This part passes a gearbox's torque to a picking robot's arm, which reverses at every pick, some 24 million times a year. Distances run forward from the gearbox's face.

- Shaft: 20 mm, ending at 40 mm, with a 25 mm collar up to 4 mm. It has a 6 x 6 x 32 mm round-ended key, sunk 3.5 mm, from 6 to 38 mm.
- Arm hub: its flat face stands at 50 mm. It has a 20 mm pilot 5 mm long, six M6 clearance holes on a 36 mm circle at 22.5, 67.5, 157.5, 202.5, 247.5 and 337.5 degrees, and holes for two 6 mm dowels at 112.5 and 292.5. Angles run from the key, anticlockwise seen from the front.
- Peak torque 200 N m, without play.
- The part is fitted on the bench and must then pass a 56 mm opening in a wall that ends at 12 mm. Whatever holds it to the shaft must be reachable in front of that wall.
- 120 a year, dry hall.

Play is the enemy here. On the key alone, 200 N m is 20 kN on about 65 mm² of flank, some 300 MPa, reversing. So the sleeve is slit along one side, and two M8 screws pinch it on the shaft; the key only clocks it and stands by.

The screws must be class 12.9, at 40 N m, on a clean, dry shaft. The sleeve hinges on the wall behind the keyway, 18.4 mm from the axis, and the screws pull 16 mm out on the other side, so each half presses the shaft with 1.87 times their pull. At a friction of 0.12, 200 N m then takes 45 kN. Two class 8.8 screws give some 34 kN and slip at about 150 N m; two of class 12.9 give some 54 kN and hold about 240 N m.

It is turned from C45, 48 mm across to pass the 56 mm opening and 46 mm long to fill the space from collar to hub. Bore and hub face are cut in one chucking, the keyway is broached, and the slit comes last.

The pinch screws lie 16 and 28 mm from the gearbox face, so the first clears the wall by 4 mm at its axis. Their heads face opposite ways. The six M6 holes are drilled 13.5 mm deep, which stops 1.5 mm short of the nearer screw's counterbore. A small set screw bears on the key.

The part in CadQuery (millimetres):

```python
"""Drive sleeve. z = 0 is its end on the shaft's collar, 4 mm forward of the gearbox's face; z runs forward, and the key lies towards +x."""

import math
import cadquery as cq

LEAD_IN = 0.5
TIGHT = 0.02  # the holes for the pressed dowels are this much under size
TAP_DRILL = {4: 3.3, 5: 4.2, 6: 5, 8: 6.8}
CLEAR = {4: 4.5, 5: 5.5, 6: 6.6, 8: 9, 10: 11}
RING_SCREWS = (22.5, 67.5, 157.5, 202.5, 247.5, 337.5)  # angles from the key of six screws and, below, two dowels, as on the arm hub
RING_DOWELS = (112.5, 292.5)
GEAR_SHAFT = 20
KEYWAY_TO = 12.8
PARALLEL_KEY_B = 6  # width
SLEEVE_D, SLEEVE_L, SET_SCREW_Z = 48, 46, 22
SLEEVE_THREAD, SLEEVE_DRILL_PAST = 10.5, 3  # the blind tapped holes are drilled this much deeper than their thread
SLIT, PINCH_D, PINCH_X, PINCH_Z, PINCH_SEAT, PINCH_SINK_D = 1.6, 8, -16, (12, 24), 8, 14  # two M8 clamp the sleeve on the shaft
HUB_CIRCLE = 36
HUB_DOWEL_D, HUB_DOWEL_DEEP = 6, 10


def polar(radius, angle):
    return (radius * math.cos(math.radians(angle)), radius * math.sin(math.radians(angle)))


def circle_of(diameter, angles):
    """Points on a bolt circle."""
    return [polar(diameter / 2, a) for a in angles]


sleeve = (
    cq.Workplane("XY")
    .circle(SLEEVE_D / 2)
    .circle(GEAR_SHAFT / 2)
    .extrude(SLEEVE_L)
    .faces("<Z or >Z")
    .edges()
    .chamfer(LEAD_IN)
)
sleeve = sleeve.cut(cq.Workplane("XY").box(KEYWAY_TO, PARALLEL_KEY_B, SLEEVE_L, centered=(False, True, False)))

front = cq.Workplane("XY", origin=(0, 0, SLEEVE_L))
sleeve = (
    sleeve.copyWorkplane(front)
    .pushPoints(circle_of(HUB_CIRCLE, RING_SCREWS))
    .cboreHole(TAP_DRILL[6], 6, SLEEVE_THREAD, SLEEVE_THREAD + SLEEVE_DRILL_PAST)
)
sleeve = (
    sleeve.copyWorkplane(front)
    .pushPoints(circle_of(HUB_CIRCLE, RING_DOWELS))
    .hole(HUB_DOWEL_D - TIGHT, HUB_DOWEL_DEEP)
)

set_screw = cq.Workplane("YZ", origin=(SLEEVE_D / 2, 0, SET_SCREW_Z))
sleeve = sleeve.copyWorkplane(set_screw).hole(6, SLEEVE_D / 2 - (KEYWAY_TO - 1))

for k, z in enumerate(PINCH_Z):
    side = -1 if k % 2 else 1  # heads to either side in turn
    head = cq.Workplane(cq.Plane(origin=(PINCH_X, side * SLEEVE_D / 2, z), xDir=(1, 0, 0), normal=(0, side, 0)))
    sleeve = sleeve.copyWorkplane(head).cboreHole(
        CLEAR[PINCH_D], PINCH_SINK_D, SLEEVE_D / 2 - PINCH_SEAT, SLEEVE_D / 2
    )
    sleeve = sleeve.copyWorkplane(head).hole(PINCH_D, SLEEVE_D)

slit = cq.Workplane("XY", origin=(-SLEEVE_D / 2, 0, 0)).box(SLEEVE_D / 2, SLIT, SLEEVE_L, centered=(False, True, False))
result = sleeve.cut(slit)
```
